One part must hold a laser distance meter's optics together inside a telescope. Origin: crossing of the axes; x across, z toward the objective, h toward the lid, mm. Positions (x,z) unless marked.
- Housing: M3 lugs (±27,±36), h 20. Room: x ±31, z -55 to 64 (±50 at the top), h to 61.8. In it, two lid bosses, 6.4 across, hang to h 56 at (±8.6,-4.5); round parts reach h 24 at z under -52 and h 22.5 over 53; a bulkhead at z 9 to 15 reaches h 19.5. Leads pass down at (-8,-12) and (-9,±1).
- Glass cube, 30, centred at z 36, h 0; light leaves along h.
- Mirror plate: sprung M3 screws (19.5,44.5), (19.5,15.5), (-24.3,15.5), seats h 25.5.
- Fibre ends, 3 across, along z: x 0, h 38 and 43, near z -9 and -7; the second needs aligning. Coupler: h 58.
- Rhomboid prism: z 5–9, h 38–47, x ±3.5.
- Filter motor, 12 across: x 17.5, h 46, face z -1. Its filter, 26 across with a hub, turns at z 0 to 2.5. Ferrules, 3 across, either side: x 10.4 and 24.6, h 38.9, z -9 to -1 and 4 to 12.
- Boards, M2.5: upright x -21, z ±25, h 42; flat h 28, (19,-41.5), (-11,-22.5).

-20 to +50 °C; 2,500 yearly.

If the optics sat on several pieces, each joint could shift the beam, so I put them all on one die casting in A380. A 3 mm plate lies on the housing's lugs, and the rest stands upright on it or hangs straight below, so the mould opens in one direction without slides. The lugs draw at 1 degree.

A jig then guides all the drilling, which puts the fibre, ferrule and motor holes in line whatever the casting does. They have 0.1 mm of play, which cement fills at the fibres and a set screw takes up at the motor. The hole for the second fibre end has 0.4, so that end can be moved until its beam is right, then fixed. The cube is cemented under the plate, on two ledges between two kerbs, below a 23 mm hole for its light. The rhomboid prism is cemented by its side to a post. Three bosses bring the mirror's springs to 25.5 mm. The highest lug ends at 61, just under the lid.

The model, in FreeCAD:

```python
"""Meter bracket. The origin is the brief's; Y here is the brief's z, and Z its h."""

import math
import FreeCAD as App
import Part
from FreeCAD import Vector

DRAFT_OUT = 1
DRILL_POINT = 140
PITCH = {1.6: 0.35, 2: 0.4, 2.5: 0.45, 3: 0.5, 4: 0.7, 6: 1, 12: 0.75}
DOWN = Vector(0, 0, -1)
BACK = Vector(0, 1, 0)


def polar(radius, *angles):
    return [(radius * math.cos(math.radians(a)), radius * math.sin(math.radians(a))) for a in angles]


def pairs(*spots):
    return [(side * x, y) for x, y in spots for side in (1, -1)]


def slope(degrees):
    return math.tan(math.radians(degrees))


SPRING_STACK = (3.2, 8, 2)  # disc springs under an adjusting screw, which moves 0.25 each way
PLUG_SPOTS = [(19.5, 44.5), (-24.3, 15.5)]
LENS_Z = 57
METER_Y, METER_T, METER_SPOTS = 20, 3, pairs((27, 36), (27, -36))
METER_BOARD_X, METER_BOARD_Y, METER_LUGS = -21, 42, (25, -25)
SPLITTER_Z, SPLITTER, BACK_FOCUS, GLASS = 36, 30, 94, 1.52
MIRROR_Y = 38
MIRROR_SPOTS = [*PLUG_SPOTS, (PLUG_SPOTS[0][0], PLUG_SPOTS[1][1])]
TIP_Z = round(SPLITTER_Z - BACK_FOCUS + (LENS_Z - SPLITTER_Z - SPLITTER / 2) + SPLITTER / GLASS + (MIRROR_Y - SPLITTER / 2))  # the objective's focus, by way of cube and mirror
RHOMB_Z, RHOMB_T, RHOMB_WIDE, RHOMB_OFFSET = 5, 4, 7, 5  # its knife edge lies on the beam's axis
SEND_Y = MIRROR_Y + RHOMB_OFFSET
FERRULE_D = 3
COUPLER_Y = 58
WEDGE_X = 17.5
WEDGE_Y = 46
WEDGE_TRACK = 10
WEDGE_MOTOR = 12
GATES = [(WEDGE_X + x, WEDGE_Y + y) for x, y in polar(WEDGE_TRACK, -45, -135)]  # where the two light paths cross the filter
RECEIVER_Y, RECEIVER_AT, RECEIVER_SPOTS = 28, (4, -32), [(15, -9.5), (-15, 9.5)]


def turn_at(points, k):
    a, b, c = (Vector(*points[(k + step) % len(points)][:2]) for step in (-1, 0, 1))
    return (b - a).normalize(), (c - b).normalize()


def outline(points, z):
    """A wire at height z round corners (x, y, radius), given counterclockwise."""
    corners = []
    for k, (x, y, radius) in enumerate(points):
        at, (into, out) = Vector(x, y, z), turn_at(points, k)
        half = into.getAngle(out) / 2
        reach, bulge = radius * math.tan(half), radius / math.cos(half) - radius
        corners.append((at - into * reach, at + (out - into).normalize() * bulge, at + out * reach))
    edges = []
    for (start, middle, end), following in zip(corners, corners[1:] + corners[:1]):
        edges.append(Part.Arc(start, middle, end).toShape())
        edges.append(Part.LineSegment(end, following[0]).toShape())
    return Part.Wire(edges)


def inset(points, by):
    """The same corners, moved inward."""
    moved = []
    for k, (x, y, radius) in enumerate(points):
        into, out = turn_at(points, k)
        shift = Vector(-into.y - out.y, into.x + out.x, 0) * (by / (1 + into.dot(out)))
        moved.append((x + shift.x, y + shift.y, max(radius - by, 0.5)))
    return moved


def mirrored(half):
    """A whole outline from its right half, given from the bottom up."""
    return [*half, *((-x, y, radius) for x, y, radius in reversed(half))]


def frame(x0, x1, y0, y1, radius):
    return [(x0, y0, radius), (x1, y0, radius), (x1, y1, radius), (x0, y1, radius)]


def pad(at, size, radius):
    return frame(at[0] - size[0] / 2, at[0] + size[0] / 2, at[1] - size[1] / 2, at[1] + size[1] / 2, radius)


def prism(points, start, end, draft):
    """An outline drawn from one height to another, narrowing by its draft."""
    narrowed = inset(points, abs(end - start) * slope(draft))
    return Part.makeLoft([outline(points, start), outline(narrowed, end)], True, True)


def bosses(spots, d, start, end, draft):
    """Round bosses or pins, d across where they start, narrowing by their draft."""
    height = abs(end - start)
    return [Part.makeCone(d / 2, d / 2 - height * slope(draft), height, Vector(x, y, start), Vector(0, 0, end - start)) for x, y in spots]


def core_size(d, depth):
    """Diameter and full depth of the drill that goes first."""
    return d - PITCH[d], depth + 3 * PITCH[d]


def drill(spots, way, d, depth):
    """Holes from their spots, 0.01 proud of the face."""
    return [Part.makeCylinder(d / 2, depth + 0.01, spot - way * 0.01, way) for spot in spots]


def tap(spots, way, d, depth):
    """Blind tapped holes, which end in the drill's point."""
    core, full = core_size(d, depth)
    points = [Part.makeCone(core / 2, 0, core / 2 / slope(DRILL_POINT / 2), spot + way * full, way) for spot in spots]
    return drill(spots, way, d, depth) + drill(spots, way, core, full) + points


METER_TOP, METER_LUG_TOP, BEAM_HOLE = METER_Y + METER_T, 46, 23
WEDGE_LUG, FERRULE_LUG, TIP_LUG, GATE_HALF = (-7, -1), (6, 10), (TIP_Z - 6, TIP_Z), 10.5
TIP_PLAY = 0.4  # the sending tip is moved until its beam lies in the middle of the receiver's field, and cemented there
METER_WINDOW, WEDGE_LUG_TOP, WEDGE_SCREW = frame(-15, -5.5, -15, 3, 3), WEDGE_Y + 9, (WEDGE_X, sum(WEDGE_LUG) / 2)
RECEIVER_POSTS = [(RECEIVER_AT[0] + x, RECEIVER_AT[1] + y) for x, y in RECEIVER_SPOTS]
MIRROR_SEAT = METER_TOP + 2.5
INTO_BOARD_LUG = Vector(-math.cos(math.radians(DRAFT_OUT)), 0, -math.sin(math.radians(DRAFT_OUT)))
METER_HOLES = [
    *drill([Vector(x, y, RECEIVER_Y) for x, y in RECEIVER_POSTS], DOWN, 2.5, RECEIVER_Y - METER_Y),
    *drill([Vector(x, y, MIRROR_SEAT) for x, y in MIRROR_SPOTS], DOWN, 3, MIRROR_SEAT - METER_Y),
    *drill([Vector(x, y, METER_TOP) for x, y in METER_SPOTS], DOWN, 3.2, METER_T),
    *drill([Vector(0, TIP_LUG[0] - 1, z) for z in (MIRROR_Y, COUPLER_Y)], BACK, FERRULE_D + 0.1, 8),
    *drill([Vector(WEDGE_X, WEDGE_LUG[0] - 1, WEDGE_Y)], BACK, WEDGE_MOTOR + 0.1, 8),
    *drill([Vector(x, WEDGE_LUG[0] - 1, z) for x, z in GATES], BACK, FERRULE_D + 0.1, 19),
    *drill([Vector(0, TIP_LUG[0] - 1, SEND_Y)], BACK, FERRULE_D + TIP_PLAY, 8),
    *tap([Vector(METER_BOARD_X, y, METER_BOARD_Y) for y in METER_LUGS], INTO_BOARD_LUG, 2.5, 5.5),
    *drill([Vector(*WEDGE_SCREW, WEDGE_LUG_TOP)], DOWN, 2, 3.5),
]


def meter_bracket_body():
    plate = prism(mirrored([(24, -47, 3), (30.8, -40, 3), (30.8, 40, 3), (22, 51, 3)]), METER_Y, METER_TOP, 3)
    plate = plate.cut(prism(METER_WINDOW, METER_TOP, METER_Y, 3))
    plate = plate.cut(bosses([(0, SPLITTER_Z)], BEAM_HOLE, METER_TOP, METER_Y, 3)[0])
    parts = []
    for half, x, (y0, y1), top in ((GATE_HALF, WEDGE_X, WEDGE_LUG, WEDGE_LUG_TOP), (GATE_HALF, WEDGE_X, FERRULE_LUG, GATES[0][1] + 3.5), (4.4, 0, TIP_LUG, COUPLER_Y + 3)):
        parts.append(prism(frame(x - half, x + half, y0 - 0.3, y1 + 0.3, 1.5), METER_TOP, top, DRAFT_OUT))
    face = (MIRROR_Y - METER_TOP) * slope(DRAFT_OUT) - RHOMB_WIDE / 2  # the rhomboid prism is cemented to this post by its side
    parts.append(prism(frame(face - 4.5, face, RHOMB_Z - 0.7, RHOMB_Z + RHOMB_T + 0.7, 0.8), METER_TOP, SEND_Y + RHOMB_T, DRAFT_OUT))
    for y in METER_LUGS:
        parts.append(prism(frame(-29.5, METER_BOARD_X + (METER_BOARD_Y - METER_TOP) * slope(DRAFT_OUT), y - 4, y + 4, 0.8), METER_TOP, METER_LUG_TOP, DRAFT_OUT))
    parts += bosses(RECEIVER_POSTS, 6, METER_TOP, RECEIVER_Y, 3)
    parts += bosses(MIRROR_SPOTS, SPRING_STACK[1] + 0.4, METER_TOP, MIRROR_SEAT, 3)
    for side in (1, -1):  # the cube lies on two ledges, between two kerbs
        parts.append(prism(pad((side * (SPLITTER / 2), SPLITTER_Z), (5.6, 22), 1), METER_Y, SPLITTER / 2, 2))
        parts.append(prism(pad((side * (SPLITTER / 2 + 1.3), SPLITTER_Z), (2.4, 20), 0.8), SPLITTER / 2, SPLITTER / 2 - 3, 2))
    return plate.multiFuse(parts).removeSplitter()


result = meter_bracket_body().cut(METER_HOLES)
Part.show(result)
```
